Design the panel that keeps castings in at the fixed lower half of a container's long side.

It lies against the inner face of a welded frame that stands on the floor plate. The frame is 322.8 mm high, between corner posts 1,409 mm apart. Its top and bottom rails are 25.4 mm deep. Three uprights of the same width stand at the middle and 683 mm each way.

- Castings press outward with up to 5.6 kPa at the floor, and less above.
- They are also tipped in and knock against the panel.
- The inside must be smooth, with nothing for a casting to catch on.
- The container is moved daily and kept in damp sheds.
- 600 panels a year; no press dies.

A flat sheet inside the frame gives the smooth face, and the castings press it onto its supports instead of off them. I choose 2.5 mm mild steel, laser cut to 1,371 x 312.8 mm.

Between the rails it spans 272 mm. A strip held at both edges under the full 5.6 kPa sees 0.0056 × 272² / (2 × 2.5²) = 33 MPa, so steady pressure is no problem. The remaining strength is for knocks.

The sheet stands on the floor and stops 10 mm below the frame's top. At each end it covers 15 mm of the upright and leaves 10 mm bare. Those bare strips are where the stitch welds lie, reached from inside without a single hole. The corners have a 2 mm radius, and no ribs or folds are needed, so no die is either.

The part in FreeCAD (millimetres):

```python
"""Long wall sheet."""

import FreeCAD as App
import Part
from FreeCAD import Vector

LENGTH = 1524
POST = 50.8
SLEEVE = 63.5
SLEEVE_WALL = 6
SLEEVE_PLAY = (SLEEVE - POST) / 2 - SLEEVE_WALL  # the post is clamped to the sleeve's inboard walls to weld
POST_Y = (LENGTH - SLEEVE) / 2 - SLEEVE_PLAY
LONG = 2 * POST_Y - POST
TUBE = 25.4
STILE_H = 272
WALL_INSET = 9
WALL_SHEET_T = 2.5
SHEET_R = 2
LAND = 10  # frame left bare round a sheet for its stitch welds; weld beads are not drawn
FRAME_H = STILE_H + 2 * TUBE
w = LONG - 2 * (WALL_INSET + LAND)
h = FRAME_H - LAND
t = WALL_SHEET_T
r = SHEET_R

sheet = Part.makeBox(w, t, h, Vector(-w / 2, 0, 0))
corners = [e for e in sheet.Edges if abs(e.tangentAt(e.FirstParameter).y) > 0.9]
result = sheet.makeFillet(r, corners)

Part.show(result)
```
